- Holds spindle and motor shaft of an impact drill at their gear centres, inside two plastic shells.
- Datum: a plane across the spindle's axis; "behind" is toward the motor.
- Motor shaft: 24.26 mm below the spindle, in a 608 bearing (22 × 7 mm) from 3.5 to 10.5 mm behind. Its pinion passes forward.
- Spindle bush: 12.03 mm outside, from 3 mm ahead to 5 mm behind.
- Fixed ratchet: 3 mm thick, its back on the datum, bore 17 mm, with lugs 6 mm wide up and down to radius 16.5 mm. It must neither turn nor come forward.
- A selector strip, 14 × 1.5 mm, slides sideways with its front 5.5 mm behind. A 3 mm ball on a 2.8 mm spring presses on it, 10.7 mm beside the spindle.
- The shells' thrust wall is 7.1 mm behind, level with the spindle.
- Room: 34 mm wide, 20 mm above the spindle, 42 mm below.
- Ribs in the shells locate it at the datum: they close round an outline 30 mm wide, from 19 mm above the spindle to 40 mm below, and overlap its front by at least 1.5 mm.
- Loads: 340 N on bush, 560 N on bearing in a jam; 200 N of feed.
- 200,000 a year.

The gear centres decide this part. Plastic shells creep and have a joint through both axes, so one aluminium die casting carries both seats. They are bored in one set-up, together with the 3.2 mm hole for the detent.

The base is a plate 30 mm wide, 59 mm high and 3.5 mm thick. A round boss surrounds the bearing over its whole 7 mm. A block behind the spindle reaches the thrust wall, so the feed goes straight into the shells. The strip's channel crosses this block, with 0.2 mm of clearance in front of the strip.

At the front, a spigot of 17.04 mm is milled for a press fit in the ratchet. That fit alone keeps the detent's spring from pushing the ratchet off, so its diameter is held to h7. Four cast pegs stand beside the lugs and stop rotation. The bush sits inside the same spigot.

The casting has 2 to 4 degrees of draft on most walls, and lead-in chamfers guide ratchet and bearing.

The model, in FreeCAD:

```python
"""Bearing support. Its front face lies on x = 0, the spindle on its x axis.

Names that end in _X count from the front of the drill's housing, 51.5 mm ahead of that face.
"""

import math
import FreeCAD as App
import Part
from FreeCAD import Vector

MODULE = 0.8
HELIX = 20
PINION_TEETH = 5
GEAR_TEETH = 52
FACE_MODULE = MODULE / math.cos(math.radians(HELIX))
MOTOR_Z = -FACE_MODULE * (PINION_TEETH + GEAR_TEETH) / 2
GEAR_X = 36
GEAR_W = 8.5
RATCHET_LIFT = 0.7
RATCHET_GAP = 1.1
RATCHET_STEP = 1.5
RATCHET_T = 3
LUG_W, LUG_R, SPIGOT_D, SPIGOT_PRESS = 6, 16.5, 17, 0.04  # the ratchet is pressed on the support's spigot, with its lugs between pegs
STROKE = RATCHET_GAP + RATCHET_LIFT
RATCHET_X = GEAR_X + GEAR_W + RATCHET_STEP + RATCHET_LIFT + STROKE
SUPPORT_X, SUPPORT_W, SUPPORT_TOP, SUPPORT_BOTTOM, SUPPORT_PLATE, SUPPORT_BLOCK = RATCHET_X + RATCHET_T, 30, 19, -40, 3.5, 10.5
REAR_BUSH_D = 12
LEAD_IN = 0.4
SHOE_X = 57
SHOE_T = 1.5
SHOE_H = 14
THRUST_X = SHOE_X + SHOE_T + 0.1
DETENT_Y = 10.7
DETENT_BORE = 3.2
FRONT_BEARING, FRONT_BEARING_X = (8, 22, 7, 12.5), 55  # 608: bore, outside, width, inner ring
FRONT_SEAT_D = 21.985

FORWARD, BACKWARD = Vector(1, 0, 0), Vector(-1, 0, 0)


def tan(degrees):
    return math.tan(math.radians(degrees))


def rounded_rect(x, z, width, height, radius):
    """Wire of a rectangle with round corners, across the x axis and centred on z."""
    dy, dz = width / 2 - radius, height / 2 - radius
    arcs = []
    for cy, cz, start in ((dy, dz, 0), (-dy, dz, 90), (-dy, -dz, 180), (dy, -dz, 270)):
        angles = [math.radians(start + turn) for turn in (0, 45, 90)]
        arcs.append(Part.Arc(*[
            Vector(x, cy + radius * math.cos(a), z + cz + radius * math.sin(a)) for a in angles
        ]))
    edges = []
    for arc, following in zip(arcs, arcs[1:] + arcs[:1]):
        edges.append(arc.toShape())
        edges.append(Part.LineSegment(arc.EndPoint, following.StartPoint).toShape())
    return Part.Wire(edges)


def drafted_block(x, z, width, height, radius, length, draft):
    """Block with round corners that narrows along x by the draft angle."""
    inset = length * tan(draft)
    return Part.makeLoft([
        rounded_rect(x, z, width, height, radius),
        rounded_rect(x + length, z, width - 2 * inset, height - 2 * inset, radius - inset),
    ], True, True)


back, floor = THRUST_X - SUPPORT_X, SHOE_X - 0.2 - SUPPORT_X
boss = FRONT_BEARING_X + FRONT_BEARING[2] - SUPPORT_X

plate = drafted_block(
    0, (SUPPORT_TOP + SUPPORT_BOTTOM) / 2, SUPPORT_W, SUPPORT_TOP - SUPPORT_BOTTOM, 3, SUPPORT_PLATE, 2.5
)
block = drafted_block(1, 0, SUPPORT_W - 1, 2 * SUPPORT_BLOCK, 1.5, back - 1, 2.5)
boss_r = (FRONT_BEARING[1] + 6.8) / 2
bearing_boss = Part.makeCone(
    boss_r, boss_r - (boss - 1) * tan(2), boss - 1, Vector(1, 0, MOTOR_Z), FORWARD
)

# the channel for the selector strip, here called the shoe
half = SHOE_H / 2 + 0.1
wide = half + tan(6) * (back + 1 - floor)
channel = Part.Face(Part.makePolygon([
    Vector(floor, -20, -half),
    Vector(back + 1, -20, -wide),
    Vector(back + 1, -20, wide),
    Vector(floor, -20, half),
    Vector(floor, -20, -half),
])).extrude(Vector(0, 40, 0))

# pegs beside the ratchet's lugs
pegs = [
    Part.makeCone(2, 2 - 2.5 * tan(4), 2.5, Vector(0, y, z), BACKWARD)
    for y in (-(LUG_W / 2 + 2.1), LUG_W / 2 + 2.1)
    for z in (-(LUG_R - 1.6), LUG_R - 1.6)
]
motor_hole = Part.makeCone(
    16.5 / 2, 16.5 / 2 + boss * tan(4), boss, Vector(0, 0, MOTOR_Z), FORWARD
)

spigot = Part.makeCylinder((SPIGOT_D + SPIGOT_PRESS) / 2, RATCHET_T, Vector(0, 0, 0), BACKWARD)
spigot = spigot.makeChamfer(
    LEAD_IN, [e for e in spigot.Edges if e.CenterOfMass.x < -RATCHET_T + 0.01]
)
rear_seat = Part.makeCylinder(REAR_BUSH_D / 2, boss + RATCHET_T, Vector(-RATCHET_T, 0, 0), FORWARD)
front_seat = Part.makeCylinder(
    FRONT_SEAT_D / 2, FRONT_BEARING[2], Vector(FRONT_BEARING_X - SUPPORT_X, 0, MOTOR_Z), FORWARD
)
front_lead_in = Part.makeCone(
    FRONT_SEAT_D / 2, FRONT_SEAT_D / 2 + LEAD_IN, LEAD_IN, Vector(boss - LEAD_IN, 0, MOTOR_Z), FORWARD
)
detent = Part.makeCylinder(DETENT_BORE / 2, boss, Vector(0, DETENT_Y, 0), FORWARD)

result = plate.multiFuse([block, bearing_boss, spigot] + pegs)
for tool in (channel, motor_hole, rear_seat, front_seat, front_lead_in, detent):
    result = result.cut(tool)
result = result.removeSplitter()
Part.show(result)
```
